Each end of a 4 mm piston bore needs a removable closure that also stops the piston. Lengths are measured inward from the end face of the steel section.

- Hole: 5/16-32 UNEF, 7.2 mm core, with a plain 8.2 mm mouth 1.3 mm deep; full thread to 8.4 mm.
- The piston must stop at 5.2 ±0.05 mm, whatever happens to the seal. Its tip is 2.8 mm in diameter and pushes with up to 303 N.
- Seal: an 8.5×1 mm nitrile O-ring against the end face.
- The end face is flat to 6.5 mm from the hole's axis.
- At most 6 mm may stand out from the face.
- Pressure: 241 bar inside, with coolant splash outside.
- It comes out when the piston is serviced.
- Quantity: 10,000 a year.

The stop position must not depend on the seal, so the head seats metal to metal and the O-ring lies in a 0.8 mm deep groove under it, squeezed 20%. The groove is 10.54 mm across, so 241 bar pushes the plug out with 2.1 kN. Tightened to 7 N·m it holds about 4.4 kN, and the seat stays closed.

The short distance to the stop leaves 3.2 mm of thread, four turns. Taking half of the core's cylinder as sheared, the preload gives about 120 MPa. A plain 6.6 mm nose, 0.7 mm long, meets the piston.

At 10,000 a year I cold head it from 23MnB4, with the 4 mm hexagon socket and the groove formed in the die, and roll the thread. The thread ends 1.3 mm short of the head, where the hole's plain mouth gives room, so no undercut is needed. Seat and nose are faced in one chucking to hold ±0.05 mm. Then it is hardened, tempered and zinc plated.

The model, in FreeCAD:

```python
"""Small plug. The O-ring lies in a groove under the collar; the plain nose stops the piston.

The section's end face is at z = 0, and z points outward. SEAT, STOP and PISTON_BACK are measured from the section's middle.
"""

import math
import FreeCAD as App
import Part
from FreeCAD import Vector

THREAD_D, THREAD_CORE = 7.94, 7.2  # 5/16-32 UNEF
PASSAGE = 2.0
GLAND = 0.8
DELIVERY_PORT = 16
END_LAP = 1.8
LEAD = 1
PISTON_BACK = DELIVERY_PORT + PASSAGE / 2 + END_LAP + LEAD  # a piston's tip comes no further in
STROKE_5 = 6.5
LOW_LONG = 63
COLLAR_WIDE, COLLAR_HIGH, PLUG_ROUND = 0.25, 1.5, 1.4
GROOVE_WIDE = 1.3
NOSE_LONG = 0.7
NOSE_PLAY = 0.6
HEAD, HIGH, KEY = 11.5, 3.2, 4
SEAT, STOP = LOW_LONG / 2, PISTON_BACK + STROKE_5
DOWN = Vector(0, 0, -1)


def hexagon(flats):
    r = flats / 2 / math.cos(math.pi / 6)
    points = [Vector(r * math.cos(i * math.pi / 3), r * math.sin(i * math.pi / 3), 0) for i in range(6)]
    return Part.Face(Part.makePolygon(points + points[:1]))


shank, root = SEAT - STOP, THREAD_D / 2
plug = Part.makeCylinder(HEAD / 2, HIGH)
plug = plug.makeFillet(PLUG_ROUND, [e for e in plug.Edges if e.CenterOfMass.z > HIGH - 0.001])
plug = plug.fuse(Part.makeCylinder(HEAD / 2 + COLLAR_WIDE, COLLAR_HIGH)).removeSplitter()
plug = plug.cut(Part.makeCylinder(root + GROOVE_WIDE, GLAND))
plug = plug.fuse([
    Part.makeCylinder(root, GLAND + shank - NOSE_LONG, Vector(0, 0, GLAND), DOWN),
    Part.makeCylinder((THREAD_CORE - NOSE_PLAY) / 2, shank, Vector(0, 0, 0), DOWN),
]).removeSplitter()
plug = plug.cut(hexagon(KEY).extrude(Vector(0, 0, HIGH))).removeSplitter()

result = plug
Part.show(result)
```
